The cooking plate of a portable gas griddle, which also carries the hood. Datum: underside, mid-width, with y = 0 at the body's front edge; mm.

- Flat cooking area at least 480 x 360; 100 N of food; plate temperature up to 300 °C.
- Mass at most 8.5 kg.
- Four support pins are fixed underneath for good at x ±265, y 66 and 317.
- Hood pivots: M8 screws with an 11 mm shoulder, at y 386, z 37, seated on outer faces 559 apart.
- Shut, the hood rests at z 22 on the front edge at x ±174 to ±270. Its nearest parts are at x ±289 and y -24.
- Open, the hood presses on the back face (y 400) just above its foot with 460 N, spread over x ±45 to ±275.
- Grease must run out at the middle of the back into a spout 82 wide that starts at y 380.
- Food and spatula must not push grease over the edges.
- 100,000 a year, used outdoors.

Mass picks the thickness. In 3 mm mild steel S235 the plate weighs about 7.3 kg; 4 mm would come to 9.6 kg, over the limit. It is pierced and blanked in one stroke, folded, welded at the corners so that grease can't leak, and oiled.

Outside it is 559 x 419 mm, which leaves 547 x 407 mm flat between the bends. The front lip is 22 mm high, to let a spatula in and to seat the hood. The sides and back are 56 mm high, enough to hold the pivot holes at z 37, and the sides sweep down to the lip over 105 mm.

The 8.4 mm pivot holes leave metal for the 11 mm shoulders to bear on. The drain is 70 mm wide, inside the spout. It is cut through the rear bend and reaches 15 mm in from the back face, so no sill holds grease back.

The part in FreeCAD (millimetres):

```python
"""Griddle plate."""

import math

import FreeCAD as App
import Part
from FreeCAD import Vector

M8_CLEAR = 8.4
PLATE_W, PLATE_Y, PLATE_T, LIP_H, WALL_H, WALL_SWEEP = 559, (-19, 400), 3, 22, 56, 105
DRAIN_W, DRAIN_H, DRAIN_D, NOTCH_Y, NOTCH_W, NOTCH_D = 70, 14, 15, 362, 10, 20
HOOD_LIFT = 6
PIVOT_Y = 386
PIVOT_Z = 31

X, Y, Z = Vector(1, 0, 0), Vector(0, 1, 0), Vector(0, 0, 1)


def edges_at(shape, direction, z):
    """Edges along direction at height z."""
    return [
        e
        for e in shape.Edges
        if all(abs(v.Z - z) < 0.001 for v in e.Vertexes)
        and abs(e.tangentAt(e.FirstParameter).dot(direction)) > 0.999
    ]


def fold(across, normal, start, end, left, right, t):
    """Channel of bent sheet from start to end along the plane's normal; left and right are the walls' outer top corners."""
    (a, h_a), (b, h_b) = left, right
    outline = [(a, 0), (b, 0), (b, h_b), (b - t, h_b), (b - t, t), (a + t, t), (a + t, h_a), (a, h_a), (a, 0)]
    profile = Part.makePolygon([across * u + Z * v + normal * start for u, v in outline])
    sheet = Part.Face(profile).extrude(normal * (end - start))
    sheet = sheet.makeFillet(t, edges_at(sheet, normal, t))  # inside of the bends
    return sheet.makeFillet(2 * t, edges_at(sheet, normal, 0))  # outside of the bends


t, (front, back) = PLATE_T, PLATE_Y
x, bend = (PLATE_W - t) / 2, 2 * t + 0.5  # corner seams and reliefs are welded grease-tight; the beads aren't drawn

plate = fold(Y, X, bend - PLATE_W / 2, PLATE_W / 2 - bend, (front, LIP_H), (back, WALL_H), t)
plate = plate.fuse(
    fold(X, -Y, bend - back, -front - bend, (-PLATE_W / 2, LIP_H), (PLATE_W / 2, LIP_H), t)
)
for y, h in ((front, LIP_H), (back - t, WALL_H)):
    width = PLATE_W - 2 * t - 0.6
    plate = plate.fuse(Part.makeBox(width, t, h - bend, Vector(-width / 2, y, bend)))

# side walls
notch = Part.makeBox(
    2 * t, NOTCH_W, NOTCH_D, Vector(-t, NOTCH_Y - NOTCH_W / 2, WALL_H - NOTCH_D + NOTCH_W / 2)
).fuse(
    Part.makeCylinder(NOTCH_W / 2, 2 * t, Vector(-t, NOTCH_Y, WALL_H - NOTCH_D + NOTCH_W / 2), X)
)
drop = WALL_H - LIP_H
sweep_r = (WALL_SWEEP**2 + drop**2) / (2 * drop)
half_angle = math.atan2(drop, WALL_SWEEP)
sweep_start = Vector(-t / 2, front + WALL_SWEEP, WALL_H)
sweep_mid = sweep_start + Vector(
    0, -sweep_r * math.sin(half_angle), -sweep_r * (1 - math.cos(half_angle))
)
sweep_end = Vector(-t / 2, front, LIP_H)
straight = Part.makePolygon([
    sweep_end,
    Vector(-t / 2, front, bend),
    Vector(-t / 2, back, bend),
    Vector(-t / 2, back, WALL_H),
    sweep_start,
])
sweep = Part.Arc(sweep_start, sweep_mid, sweep_end).toShape()
wall = Part.Face(Part.Wire(straight.Edges + [sweep])).extrude(X * t).cut(notch)
plate = plate.fuse(wall.translated(Vector(-x, 0, 0))).fuse(wall.translated(Vector(x, 0, 0)))

pivot = Part.makeCylinder(
    M8_CLEAR / 2, 2 * PLATE_W, Vector(-PLATE_W, PIVOT_Y, PIVOT_Z + HOOD_LIFT), X
)
plate = plate.cut(pivot)

drain = Part.Face(
    Part.makePolygon([
        Vector(-DRAIN_W / 2, back, 0),
        Vector(-DRAIN_W / 2, back - 3 * t, 0),
        Vector(0, back - DRAIN_D, 0),
        Vector(DRAIN_W / 2, back - 3 * t, 0),
        Vector(DRAIN_W / 2, back, 0),
        Vector(-DRAIN_W / 2, back, 0),
    ])
).extrude(Z * DRAIN_H)
result = plate.cut(drain).removeSplitter()
Part.show(result)
```
